- Front half of a 720 V current transformer's case; self-extinguishing; damp air; 60,000 yearly.
- Datum: base centre, joint plane; x across, y up, z forward; mm.
- Conductor along z at y 30.5: 27 cable, 32x10 or 25x15 bar. Creepage to coil 12.
- Rear half: sleeve z -21.1 to -7.1, 1.3 clear of conductors; hooks x ±25.3 to 26.3, y 8 and 54, 4.2 high, 0.5 outward barbs at z 3.65.
- Coil: 52.5 outside, 39.1 bore, to z 18.95, on three 10x6 pads squeezed to 0.95.
- Terminal blocks: x ±(16.6 to 24.45), y 57.5 to 79.9, to z 15.5; noses 6.3x12.5 from y 58.9, to z 16.7; lids from x ±15.05; tags inward at y 66.9, z ±3.25.
- M4 clamp screw and nut: vertical, z 26.75, lifting 500 N; insulating tip on the screw's lower end, 6 across flats, 8 long, its top rising to y 55.5.
- Accessories: slots 10.5x1.4x8 at x ±19.75, y 3.3; top pockets 7 wide, 8 deep, x ±7.8, to z 17.6; 2.5 seal holes at x ±7.3, y 76.5; cover seats 5x3.6x0.8 at x ±8.3, y 76.1.

Creepage decides the shape. A window tube split at the joint plane would offer little more than its wall, so this half carries the whole tube, out to z -21.1. Its last 14 mm, 0.95 mm thick, lie in the rear sleeve; the rest is about 1.3 mm.

The shell is PA6-GF30 V0, injection moulded along the tube. Its 0.5° draft widens the window towards the front, so the conductors' 0.5 mm clearance is set at the rear end.

The clamp screw pulls up on a lug outside the face. A half-hexagon slot keeps the nut from turning, but its roof is only 1.1 mm thick. A 3.4 mm pilot below it lets the screw form about 5.6 mm of thread in the solid block: 500 / (π × 3.4 × 5.6) = 8 MPa. Two inner ribs stiffen the face behind the lug.

Ribs 3.5 mm deep along the sides have an eye for each hook, which leaves the barb 0.15 mm to spring out. Three shallow seats locate the pads.

CAD program (build123d, mm):

```python
"""Front shell."""

from functools import cache
from math import radians, tan
from build123d import *

WIDTH, HEIGHT, DEPTH = 56, 80, 43
SIDE, FACE = WIDTH / 2, DEPTH / 2
DRAFT = 0.5
SLOPE = tan(radians(DRAFT))
WALL, THIN_WALL, FACE_WALL = 1.5, 1.2, 2
FLOOR = FACE - FACE_WALL
PLAY, FIT = 0.1, 0.25
AXIS = 30.5  # height of the window's centre
CABLE, BARS = 27.5, [(32.5, 10.5), (25.5, 15.5)]  # CT window 30: takes a cable of 27, bars to 32 x 10 and 25 x 15
LAP = 14  # the window tube ends in the rear shell's sleeve; their lap is the creepage path from bar to coil
LAP_WALL = 0.95
BASE, BASE_CHAMFER, BASE_R, GROOVE_Y, RIM_R = 5.5, 1.5, 1, 3, 0.25
SLOT_W, SLOT_H, SLOT_Y, SLOT_DEEP = 10.5, 1.4, 3.3, 8  # for the accessory feet or rail clip
WAIST, BELLY = 26.3, (21, 41)  # half width at the latches; the flat of the side between them
NOTCH_X, NOTCH_H, LATCHES = 24.1, 5, (8, 54)
RIB = 3.5  # the front shell's latch rib
GRIP_FROM, GRIP_PITCH, GRIPS, GRIP_R = 66.25, 2.5, 5, 1.1
ARROW_Y, ARROW_H, ARROW_L, ARROW_POINT, ARROW_OUT = 72.5, 6, 11, 2.5, 0.2
TOWER, LEDGE, STEP, BEVEL = 14.5, 58.8, 16.8, 2  # the terminal corners are stepped back
BAY = STEP - THIN_WALL
POCKET_X, POCKET_W, POCKET_L, POCKET_DEEP = 7.8, 7, 17.6, 8
SEAL_X, SEAL_Y, SEAL_D = 7.3, 76.5, 2.5
SEAT_X, SEAT_Y, SEAT_W, SEAT_H = 8.3, 76.1, 5, 3.6
PANEL_W, PANEL_H, STEM_W, STEM_TOP, RECESS = 48.8, 34, 22.7, 71.5, 0.4
PANEL = FACE - RECESS
FIELDS = [(18, 52, 9, 6), (9, 6.5, 8.5, 8.5)]  # pairs of marking fields: x, y, width, height
ROUND_FIELD = 6
HOOK_T = 1
RELIEF_W, RELIEF_L = 2, 7  # in the rear shell only: shelf and base stand off from the wall behind the hooks
LUG_W, LUG_R, LUG_FLARE = 18, 5, 30
LUG_FOOT, LUG_UNDER, LUG_TOP = 52.5, 55.5, 66
CLAMP_OUT, CLAMP_HOLE, NUT_SLOT, FOOT_OUT = 26.75, 4.5, 8.2, 25.5
PILOT = 3.4  # the screw forms its own thread in the tip, and in the lug under the nut
BRACE_X, BRACE_H = 4, 10  # ribs behind the lug
M4_PITCH = 0.7
NUT_H = 3.2
NUT_Y = 61.5
TIP_AF = 6
CORE_ID = 42.2
CORE_OD = 50
EPOXY, TAPE = 0.2, 0.15  # core coat and wrap
LAYER = 0.9
BORE_LAYER = 1.2
CORE_R, COIL_R, BORE_R = (CORE_ID + CORE_OD) / 4, CORE_OD / 2 + EPOXY + LAYER, CORE_ID / 2 - EPOXY - BORE_LAYER
GUIDE_H, GUIDE_PLAY = 10, 0.4  # ribs that lead the coil to its place
PAD_L = 10
PAD_W = 6
PAD_SEAT = 0.4
PADS = 3
POLE_X = 19.75
LID_W, LID_T, LID_TOP, NOSE_W, NOSE_TOP = 9.4, 1.1, 79.9, 6.3, 71.4
SOLE = 57.5  # the carrier's underside
LEAD_IN, LEAD_IN_ANGLE = 0.4, 20  # at the mouths of bays and pockets
STRIP_T = 1.5
STRIP_Z = 66.9
TAG_W = 6.5
CAGE_W = 6.6


def span(x0, x1, y0, y1, mode=Mode.ADD):
    """A rectangle by its edges."""
    with Locations(((x0 + x1) / 2, (y0 + y1) / 2)):
        Rectangle(abs(x1 - x0), abs(y1 - y0), mode=mode)


def drafted(sketch, amount, angle=DRAFT, mode=Mode.ADD):
    """Extrudes the sketch just drawn with draft: it narrows on its way, or widens at a negative angle."""
    plane = sketch.workplanes[0]
    way = Plane(plane.origin, z_dir=plane.z_dir * amount)
    for prism in extrude(amount=amount, dir=plane.z_dir, mode=Mode.PRIVATE).solids():
        sides = [f for f in prism.faces() if abs(f.normal_at().dot(way.z_dir)) < 0.01]
        add(prism.draft(sides, way, angle), mode=mode)


def lead_in(plane, x0, x1, y0, y1):
    """Flares the mouth of a rectangular room."""
    with BuildPart() as flare:
        with BuildSketch(plane) as mouth:
            span(x0 - LEAD_IN, x1 + LEAD_IN, y0 - LEAD_IN, y1 + LEAD_IN)
        drafted(mouth, 4 * LEAD_IN, LEAD_IN_ANGLE)
    return flare.part


def window(grow=0):
    with BuildSketch() as opening:
        with Locations((0, AXIS)):
            Circle(CABLE / 2 + grow)
            for w, h in BARS:
                if grow:
                    RectangleRounded(w + 2 * grow, h + 2 * grow, grow)
                else:
                    Rectangle(w, h)
    return opening.sketch


def window_prism(grow, start, end):
    """The window's outline, so much larger at the start, and widening by the draft toward the end."""
    with BuildPart() as prism:
        with BuildSketch(Plane.XY.offset(start)) as section:
            add(window(grow))
        drafted(section, end - start, -DRAFT)
    return prism.part


def window_bore():
    """The bar's way through the front shell, in one piece from face to face; its draft widens it toward the front"""
    return window_prism(0, -PANEL, FACE)


def outline(front):
    low, high = LATCHES
    with BuildSketch() as shape:
        with BuildLine():
            Polyline((SIDE, GRIP_FROM), (SIDE, HEIGHT - 1), (SIDE - 1, HEIGHT), (0, HEIGHT), (0, 0), (SIDE - 0.5, 0),
                     (SIDE, BASE_CHAMFER), (SIDE, BASE), (WAIST, BASE), (WAIST, low + NOTCH_H / 2))
            TangentArc((SIDE, BELLY[0]), (WAIST, low + NOTCH_H / 2), tangent=(0, -1))
            Line((SIDE, BELLY[0]), (SIDE, BELLY[1]))
            TangentArc((SIDE, BELLY[1]), (WAIST, high - NOTCH_H / 2), tangent=(0, 1))
            Line((WAIST, high - NOTCH_H / 2), (WAIST, high + NOTCH_H / 2))
            TangentArc((SIDE, GRIP_FROM), (WAIST, high + NOTCH_H / 2), tangent=(0, -1))
        make_face()
        with Locations((SIDE + GRIP_R / 2, GROOVE_Y), *[(SIDE + GRIP_R / 2, GRIP_FROM + (i + 0.5) * GRIP_PITCH) for i in range(GRIPS)]):
            Circle(GRIP_R, mode=Mode.SUBTRACT)  # base groove and grip flutes
        fillet([v for v in shape.vertices() if v.X > SIDE - PLAY and GRIP_FROM + 1 < v.Y], 0.45)
        if front:
            for y in LATCHES:
                span(NOTCH_X, WAIST, y - NOTCH_H / 2, y + NOTCH_H / 2, Mode.SUBTRACT)
        fillet([v for v in shape.vertices() if abs(v.X - WAIST) < 0.01 and v.Y > low], 0.7)
        mirror(about=Plane.YZ)
    return shape.sketch


@cache
def shell_room(front):
    low, high = LATCHES
    belly, waist = SIDE - THIN_WALL, WAIST - HOOK_T
    neck, under, over = NOTCH_X - WALL if front else waist, low + NOTCH_H / 2 + WALL, high - NOTCH_H / 2 - WALL
    flank = [(waist, under), (belly, BELLY[0]), (belly, BELLY[1]), (waist, over)]
    if front:
        flank = [(neck, under), *flank, (neck, over)]
    well, bridge = POLE_X - SLOT_W / 2 - WALL, POCKET_X - POCKET_W / 2 - WALL
    shelf, partition, cheek = SOLE - 2 * PLAY, POLE_X - CAGE_W / 2 - 3 * PLAY, POLE_X + LID_W / 2 + FIT
    ceiling, shoulder = HEIGHT - POCKET_DEEP - WALL, shelf - THIN_WALL
    with BuildPart() as room:
        with BuildSketch() as main:  # coil room and lead way
            Polygon((0, FACE_WALL), (well, FACE_WALL), (well, BASE), (neck, BASE), *flank, (neck, shoulder), (TOWER - FACE_WALL, shoulder),
                    (TOWER - FACE_WALL, ceiling), (bridge, ceiling), (bridge, HEIGHT - FACE_WALL), (0, HEIGHT - FACE_WALL), align=None)
            mirror(about=Plane.YZ)
        drafted(main, FLOOR)
        fillet(room.faces().sort_by(Axis.Z)[-1].edges(), 0.5)
        guide = 2 * (BORE_R - TAPE - GUIDE_PLAY)
        for height, across in ((0, guide), (GUIDE_H / 2, guide - PLAY), (GUIDE_H, CABLE + 2 * WALL)):  # round-edged guide ribs with a ramp
            with BuildSketch(Plane.XY.offset(FLOOR - height)), Locations((0, AXIS)):
                SlotOverall(across, WALL - 2 * height * SLOPE, rotation=90)
        loft(ruled=True, mode=Mode.SUBTRACT)
        with BuildSketch(Plane.XY.offset(FLOOR)), Locations((0, AXIS)), PolarLocations(CORE_R, PADS, -90):  # seats for the pads
            RectangleRounded(PAD_W + 2 * FIT, PAD_L + 2 * FIT, FIT)
        extrude(amount=PAD_SEAT)
        with BuildSketch() as bays:  # carrier bays, each with a partition that shuts the carrier's open side
            span(POCKET_X + POCKET_W / 2 + WALL, partition - THIN_WALL, ceiling, HEIGHT - 2 * WALL)
            span(POCKET_X, partition - THIN_WALL, over, ceiling)
            span(partition, cheek, shelf, HEIGHT)
            span(POLE_X - LID_W / 2 - FIT, cheek, LID_TOP - LID_T - FIT, HEIGHT + 2)
            mirror(about=Plane.YZ)
        drafted(bays, BAY)
        for x0, x1 in ((partition, cheek), (-cheek, -partition)):
            add(lead_in(Plane.XY, x0, x1, SOLE + LEAD_IN, LID_TOP - LID_T - LEAD_IN))
        if not front:
            with BuildSketch() as reliefs:  # they let the wall give with the hooks
                span(waist - RELIEF_W, waist, BASE - RELIEF_W - FIT, shelf + WALL)
                mirror(about=Plane.YZ)
            drafted(reliefs, RELIEF_L)
        with BuildSketch() as notches:  # notches for the strips' tags
            span(-POLE_X, POLE_X, STRIP_Z - FIT, STRIP_Z + STRIP_T + FIT)
        drafted(notches, TAG_W / 2 + FIT)
        with BuildSketch() as pockets:  # top pockets
            with Locations((-POCKET_X, HEIGHT), (POCKET_X, HEIGHT)):
                Rectangle(POCKET_W, 2 * POCKET_DEEP)
        drafted(pockets, POCKET_L)
        with BuildSketch() as behind_slots:  # coring behind the base slots
            span(POLE_X - SLOT_W / 2, POLE_X + SLOT_W / 2, WALL, BASE - FACE_WALL)
            mirror(about=Plane.YZ)
        drafted(behind_slots, FACE - SLOT_DEEP - WALL)
        with BuildSketch(Plane.XY.offset(FLOOR)) as behind_lug:  # coring behind the lug
            with Locations((0, (LUG_UNDER + LUG_TOP - WALL) / 2)):
                RectangleRounded(2 * LUG_R + 2, LUG_TOP - WALL - LUG_UNDER, 1)
        drafted(behind_lug, FACE_WALL + RECESS, 10)
        with BuildSketch(Plane.XY.offset(FACE + RECESS)) as braces:  # they lead the clamp's moment into the pockets' floors
            span(BRACE_X - WALL / 2, BRACE_X + WALL / 2, AXIS + COIL_R + 1, ceiling + 1)
            mirror(about=Plane.YZ)
        drafted(braces, -BRACE_H, mode=Mode.SUBTRACT)
    return room.part


def lug():
    """Carries the clamp screw; the slot ends in half a hexagon, which keeps the nut from turning."""
    root = FACE + (LUG_W / 2 - LUG_R) * tan(radians(LUG_FLARE))
    with BuildPart() as boss:
        with BuildSketch(Plane.XZ.offset(-LUG_TOP)) as plan:
            with BuildLine():
                Polyline((LUG_R, CLAMP_OUT), (LUG_R, root), (LUG_W / 2, FACE), (-LUG_W / 2, FACE), (-LUG_R, root), (-LUG_R, CLAMP_OUT))
                CenterArc((0, CLAMP_OUT), LUG_R, 0, 180)
            make_face()
            fillet(plan.vertices().group_by(Axis.Y)[1], 2)
        extrude(amount=LUG_TOP - LUG_FOOT)
        with BuildSketch(Plane.XY.offset(FACE)) as height:
            span(-LUG_W, LUG_W, LUG_FOOT, LUG_TOP)
        drafted(height, FACE, mode=Mode.INTERSECT)
        with BuildPart(mode=Mode.SUBTRACT):  # the nut's slot
            with BuildSketch(Plane.XZ.offset(-LUG_TOP)), Locations((0, CLAMP_OUT)):
                RegularPolygon(NUT_SLOT / 2, 6)
                mouth = NUT_SLOT / 2 + LUG_R * SLOPE
                Polygon((-NUT_SLOT / 2, 0), (NUT_SLOT / 2, 0), (mouth, LUG_R + PLAY), (-mouth, LUG_R + PLAY), align=None)
            extrude(amount=FACE)
            with BuildSketch(Plane.XY.offset(FACE)) as slot:
                span(-LUG_W, LUG_W, NUT_Y - PLAY, NUT_Y + NUT_H + PLAY)
            drafted(slot, FACE, -DRAFT, Mode.INTERSECT)
        with BuildPart(mode=Mode.SUBTRACT):  # room for the raised tip
            with BuildSketch(Plane.XZ.offset(-LUG_TOP)):
                with Locations((0, CLAMP_OUT)):
                    Circle(TIP_AF / 2 + 1)
                span(-LUG_W, LUG_W, FOOT_OUT, DEPTH)
            extrude(amount=FACE)
            with BuildSketch(Plane.XY.offset(FACE)) as under:
                span(-LUG_W / 2, LUG_W / 2, AXIS, LUG_UNDER)
            drafted(under, FACE, -DRAFT, Mode.INTERSECT)
    return boss.part


def clamp_hole(over=1):
    """The screw's way through the lug: clear through the roof, and a pilot under the nut, so that the thick block carries the clamp's force."""
    with BuildPart() as hole:
        for d, start, end in ((PILOT, LUG_UNDER - 1, NUT_Y), (CLAMP_HOLE - PLAY, NUT_Y - M4_PITCH / 2, LUG_TOP + over)):
            with BuildSketch(Plane.XZ.offset(-start)) as bore, Locations((0, CLAMP_OUT)):
                Circle(d / 2)
            drafted(bore, start - end, -DRAFT)
    return hole.part


def shell(front):
    """What both halves of the case have."""
    with BuildPart() as half:
        with BuildSketch() as body:
            add(outline(front))
        drafted(body, FACE)
        fillet(half.faces().sort_by(Axis.Z)[-1].edges().filter_by_position(Axis.Y, BASE, GRIP_FROM - 1), RIM_R)
        for start, angle in ((STEP, DRAFT), (FACE - BEVEL, 45)):  # terminal corners and their bevel
            with BuildSketch(Plane.XY.offset(start)) as corners:
                with Locations((TOWER, LEDGE)):
                    RectangleRounded(SIDE, SIDE, 0.8, align=Align.MIN)
                mirror(about=Plane.YZ)
            drafted(corners, FACE - start, -angle, Mode.SUBTRACT)
        steps = half.edges().filter_by_position(Axis.Z, STEP - 0.01, STEP + 0.01)
        fillet([e for e in steps if abs(e.center().X) > WAIST], RIM_R)
        with BuildSketch(Plane.YZ):  # top and bottom chamfers
            with Locations((HEIGHT - FACE * SLOPE, FACE)):
                RegularPolygon(BEVEL, 4)
            with Locations((PLAY, FACE)):
                RegularPolygon(BASE_CHAMFER, 4)
        extrude(amount=SIDE, both=True, mode=Mode.SUBTRACT)
        with BuildSketch(Plane.XZ):  # round corners of the base
            span(-SIDE, SIDE, FACE - BASE_R, FACE)
            RectangleRounded(WIDTH - 3 * PLAY, DEPTH, BASE_R, mode=Mode.SUBTRACT)
        extrude(amount=-BASE, mode=Mode.SUBTRACT)
        with BuildSketch(Plane.XY.offset(FACE)) as fields:  # window panel and marking fields
            with Locations((0, AXIS)):
                Rectangle(PANEL_W, PANEL_H)
            span(-STEM_W / 2, STEM_W / 2, AXIS, STEM_TOP)
            fillet(fields.vertices(), 2)
            with Locations((0, (LUG_FOOT + LUG_TOP) / 2)):
                RectangleRounded(LUG_W + 2, LUG_TOP - LUG_FOOT + 2, 0.5, mode=Mode.SUBTRACT)
            for x, y, w, h in FIELDS:
                with Locations((-x, y), (x, y)):
                    RectangleRounded(w, h, 0.5)
            with Locations((0, FIELDS[1][1])):
                Circle(ROUND_FIELD / 2)
        extrude(amount=-RECESS, mode=Mode.SUBTRACT)
        with BuildSketch(Plane.XY.offset(FACE)) as seats:  # seats of the accessory cover
            with Locations((SEAT_X, SEAT_Y)):
                Rectangle(SEAT_W, SEAT_H)
            fillet(seats.vertices().group_by(Axis.Y)[-1], 1.5)
            fillet(seats.vertices().group_by(Axis.Y)[0], 0.5)
            mirror(about=Plane.YZ)
        extrude(amount=-2 * RECESS, mode=Mode.SUBTRACT)
        with BuildSketch(Plane.XY.offset(FACE)) as slots:  # base slots
            with Locations((-POLE_X, SLOT_Y), (POLE_X, SLOT_Y)):
                Rectangle(SLOT_W, SLOT_H)
        drafted(slots, -SLOT_DEEP, mode=Mode.SUBTRACT)
        with BuildSketch(Plane.XY.offset(FACE)) as lips:  # their lips stand back
            with Locations((-POLE_X, 0), (POLE_X, 0)):
                Rectangle(SLOT_W, 2 * SLOT_Y)
        drafted(lips, -BASE_CHAMFER, mode=Mode.SUBTRACT)
        with BuildPart():  # arrows across the grips, from P1 to P2: the point in front, the tail behind
            with BuildSketch() as band:
                span(-SIDE - ARROW_OUT, SIDE + ARROW_OUT, ARROW_Y - ARROW_H / 2, ARROW_Y + ARROW_H / 2)
            drafted(band, ARROW_L + 1)
            edge, middle = (ARROW_L - ARROW_POINT, ARROW_L) if front else (ARROW_L, ARROW_L - ARROW_POINT)
            with BuildSketch(Plane.YZ):
                with Locations((ARROW_Y, 0)):
                    Polygon((-ARROW_H / 2, 0), (ARROW_H / 2, 0), (ARROW_H / 2, edge), (0, middle), (-ARROW_H / 2, edge), align=None)
            extrude(amount=WIDTH, both=True, mode=Mode.INTERSECT)
        add(lug())
        add(clamp_hole(), mode=Mode.SUBTRACT)
        add(shell_room(front), mode=Mode.SUBTRACT)
        with BuildSketch(Plane.XY.offset(BAY)):  # openings for the carriers' noses
            span(POLE_X - NOSE_W / 2 - PLAY, POLE_X + NOSE_W / 2 + PLAY, LEDGE, NOSE_TOP + PLAY)
            mirror(about=Plane.YZ)
        extrude(amount=THIN_WALL, mode=Mode.SUBTRACT)
        with BuildSketch(Plane.XY.offset(POCKET_L)) as seals:  # seal-wire holes
            with Locations((-SEAL_X, SEAL_Y), (SEAL_X, SEAL_Y)):
                Circle(SEAL_D / 2)
        drafted(seals, FACE - POCKET_L, -DRAFT, Mode.SUBTRACT)
    return half.part


with BuildPart() as front:
    add(shell(True))
    with BuildSketch() as ribs:  # latch ribs, with an eye for each hook
        span(-SIDE, SIDE, BASE - 1, GRIP_FROM + 2 * PLAY)
        add(shell_room(True).faces().filter_by(Plane.XY).group_by(Axis.Z)[0], mode=Mode.SUBTRACT)
        span(-NOTCH_X + 0.5, NOTCH_X - 0.5, 0, HEIGHT, Mode.SUBTRACT)
    drafted(ribs, RIB)
    with BuildSketch() as eyes:
        for y in LATCHES:
            span(NOTCH_X, WAIST + PLAY, y - NOTCH_H / 2 + PLAY, y + NOTCH_H / 2 - PLAY)
        mirror(about=Plane.YZ)
    drafted(eyes, RIB, -DRAFT, Mode.SUBTRACT)
    add(window_prism(LAP_WALL, -PANEL, FLOOR))  # the window tube, thicker outside the sleeve
    add(window_prism(WALL - PLAY, LAP + 2 * FIT - PANEL, FLOOR))
    add(window_bore(), mode=Mode.SUBTRACT)

result = front.part
```
